Under each guide post of a lift beam, a compression spring helps to pull the beam down. This part holds the spring's lower end on the post's foot, and stops the beam if it is lifted too far. Datum: the post's foot with the beam down.

- Post: 19.86 mm across, with an M8 thread 20 mm deep in its foot.
- Guide above: a fixed ring whose 26 mm end face is 41.5 mm above the datum. The spring bears on its flange, 43.5 mm above the datum.
- Spring: outside 30.5 mm, wire 1.8 mm, seven working coils, free length 83 mm, 0.65 N/mm. It must press with at least 10 N when the beam is down, and must not go solid before the stop acts.
- Room: 27 mm below the datum.
- Four per robot, 400 a year; dust from the floor.

With the beam at its stop, the post's foot is level with the ring's end face and the spring needs somewhere to go. So the seat is a cup that hangs below the post: a 26 mm spigot, 20 mm long, with a 32 mm flange under it. The spring slips over the spigot with 0.45 mm all round. At the stop it still has 20 + 2 = 22 mm, and even with a closed coil at each end it is solid only at about 16 mm.

With the beam down the spring is 63.5 mm long and presses with 19.5 x 0.65 = 13 N.

It is turned from free-cutting steel bar and zinc plated. The upper face is the stop, and meets the ring's end face squarely. A 15 mm counterbore from below takes the M8 screw's head and lock washer and leaves a 4 mm floor for them to clamp. The whole part is 23 mm long, so it stays inside the room, with nothing hanging below the flange.

CAD program (build123d, mm):

```python
"""Spring seat. A cup on a post's foot, which is z = 0, with z pointing down; it is the beam's upper stop too."""

import math
from build123d import *

WASHER_T = 4
SEAT_FLANGE = 32
SEAT_SPIGOT = 26
SEAT_L = 20
SEAT_T = 3
CLEAR = {3: 3.4, 4: 4.5, 5: 5.5, 6: 6.6, 8: 9, 10: 11}  # clearance holes
BREAK = 0.5  # lead-in chamfers


def outline(corners):
    """A face through corners (x, y) or (x, y, radius)."""
    points, arcs = [Vector(c[0], c[1]) for c in corners], []
    for k, corner in enumerate(corners):
        here, radius = points[k], corner[2] if len(corner) > 2 else 0
        a, b = (points[k - 1] - here).normalized(), (points[(k + 1) % len(points)] - here).normalized()
        half = math.radians(a.get_angle(b)) / 2
        arcs.append([here + a * radius / math.tan(half), here + (a + b).normalized() * radius * (1 / math.sin(half) - 1), here + b * radius / math.tan(half)] if radius else [here])
    edges = []
    for arc, following in zip(arcs, arcs[1:] + arcs[:1]):
        if len(arc) == 3:
            edges.append(Edge.make_three_point_arc(*arc))
        if (arc[-1] - following[0]).length > 1e-6:
            edges.append(Edge.make_line(arc[-1], following[0]))
    face = Face(Wire(edges))
    return face if face.normal_at().Z > 0 else -face


def turned(profile):
    """A body of revolution about z through (radius, z)."""
    return Solid.revolve(Plane.XZ * outline(profile), 360, Axis.Z)


SEAT_BORE = 15  # round the end screw's head

flange, spigot, top = SEAT_FLANGE / 2, SEAT_SPIGOT / 2, SEAT_L + SEAT_T
with BuildPart() as seat:
    add(turned([(0, 0), (spigot - 1, 0), (spigot, 1), (spigot, SEAT_L), (flange, SEAT_L), (flange, top - BREAK), (flange - BREAK, top), (0, top)]))
    with Locations((0, 0, top)):
        CounterBoreHole(CLEAR[8] / 2, SEAT_BORE / 2, top - WASHER_T)

result = seat.part
```
